A relay can be worked by hand: a push-button's stem slides down in front of the armature and wedges it shut. The reed is what the stem pushes on. Sizes count from the armature's hinge, with the armature closed.

- Fixed to a plastic bar on the armature: channel 2.5 wide, its floor 3.8 forward, from 2.8 to 8.2 below the hinge; a 1.2 stud stands in it, 4.2 below.
- Stem: 2.0 diameter, rear side 4.8 forward. Its end comes down from 11.4 to 13.4 below. It is guided by a slot 2.2 wide in a fixed wall, 5.2 to 6.4 forward; the slot ends 14.8 below. What the stem pushes on must fit into the slot.
- The open armature leans 2.4° forward. Closing it takes 23 N mm.
- Tolerances of stem, cover and magnet add up to some tenths of a millimetre. The armature must close fully all the same, and the stem must not jam.
- The stem must slide back up freely.
- 1,000,000 a year.

Since the stem's path can't be exact, the part it pushes has to yield. A strip of stainless 301, 0.25 thick, does that: it closes the armature and then bends on by whatever travel is left over.

The strip lies flat in the channel, 2.4 wide, with a 1.2 hole for the stud. Below the bar it narrows to 1.6, which leaves 0.3 on each side in the stem's slot, and slopes forward at 50° from the strip's line, to a nose about 13.5 below the hinge. The nose's front stands 5.4 forward, 0.6 beyond the stem's 4.8. Holding the armature shut bends the reed by about 0.2 of that; the rest is there for tolerances.

From the nose the strip curves back and ends about 14.3 below the hinge, so no cut edge faces the stem. All bends have an inner radius of 1.5, six times the thickness, which hard strip can take.

Closing needs 23 / 13.5 = 1.7 N at the nose. Where the strip leaves the bar, 5.3 mm higher, that is about 360 MPa. Pushed home, the stem bends the reed by the whole 0.6, three times as far, which makes about 1,080 MPa. Full-hard 301 yields at about 965 MPa, so the strip must be ordered harder, with a tensile strength of at least 1,700 MPa. Tolerances can bend the reed further still; that adds to the stress and is to be tested.

The model, in FreeCAD:

```python
"""Button reed."""

from math import cos, radians, sin

import FreeCAD as App
import Part
from FreeCAD import Vector

BAR_TOP = -2.8
BAR_Z = -8.2
REED_X, REED_T, REED_W, REED_R, REED_STUD, REED_STUD_Z = 3.8, 0.25, 2.4, 1.5, 1.2, -4.2
NOSE, NOSE_W, RAMP, RUN_OUT, RUN_OUT_L = Vector(5.6, 0, -13.0), 1.6, 50, 20, 1.4


def mirrored(half):
    return half + [(-u, v) for u, v in reversed(half)]


def polar(r, angle):
    return Vector(cos(radians(angle)), 0, sin(radians(angle))) * r


def bend(corner, r, a0, a1):
    """Arc of radius r, concentric with the centre line's bend at corner."""
    mid = (a0 + a1) / 2
    centre = corner - polar((REED_R + REED_T / 2) / cos(radians((a1 - a0) / 2)), mid)
    return Part.Arc(*[centre + polar(r, a) for a in (a0, mid, a1)])


def side(d):
    """One long side of the bent strip, d off its centre line towards +x."""
    r = REED_R + REED_T / 2
    top = bend(RAMP_TOP, r - d, 180, 180 + RAMP)
    nose = bend(NOSE, r + d, RAMP, -RUN_OUT)
    return [
        Part.LineSegment(start + Vector(d, 0, 0), top.StartPoint),
        top,
        Part.LineSegment(top.EndPoint, nose.StartPoint),
        nose,
        Part.LineSegment(nose.EndPoint, end + polar(d, -RUN_OUT)),
    ]


RAMP_L = (NOSE.x - REED_X - REED_T / 2) / sin(radians(RAMP))
RAMP_TOP = NOSE + Vector(-sin(radians(RAMP)), 0, cos(radians(RAMP))) * RAMP_L
REED_FLAT = [(REED_W / 2, BAR_TOP), (REED_W / 2, BAR_Z - 0.5), (NOSE_W / 2, RAMP_TOP.z + 0.8)]

start = RAMP_TOP + Vector(0, 0, 0.8)
end = NOSE - Vector(sin(radians(RUN_OUT)), 0, cos(radians(RUN_OUT))) * RUN_OUT_L

# bent strip, drawn from the side
back, front = side(-REED_T / 2), side(REED_T / 2)
tip = Part.LineSegment(back[-1].EndPoint, front[-1].EndPoint)
root = Part.LineSegment(front[0].StartPoint, back[0].StartPoint)
outline = back + [tip] + front[::-1] + [root]
profile = Part.Face(Part.Wire([curve.toShape() for curve in outline]))
strip = profile.translated(Vector(0, -NOSE_W / 2, 0)).extrude(Vector(0, NOSE_W, 0))

# flat blade with the stud hole
points = [Vector(REED_X, u, v) for u, v in mirrored(REED_FLAT)]
flat = Part.Face(Part.makePolygon(points + points[:1])).extrude(Vector(REED_T, 0, 0))
stud = Part.makeCylinder(REED_STUD / 2, REED_T + 2, Vector(REED_X - 1, 0, REED_STUD_Z), Vector(1, 0, 0))

result = strip.fuse(flat).removeSplitter().cut(stud)
Part.show(result)
```
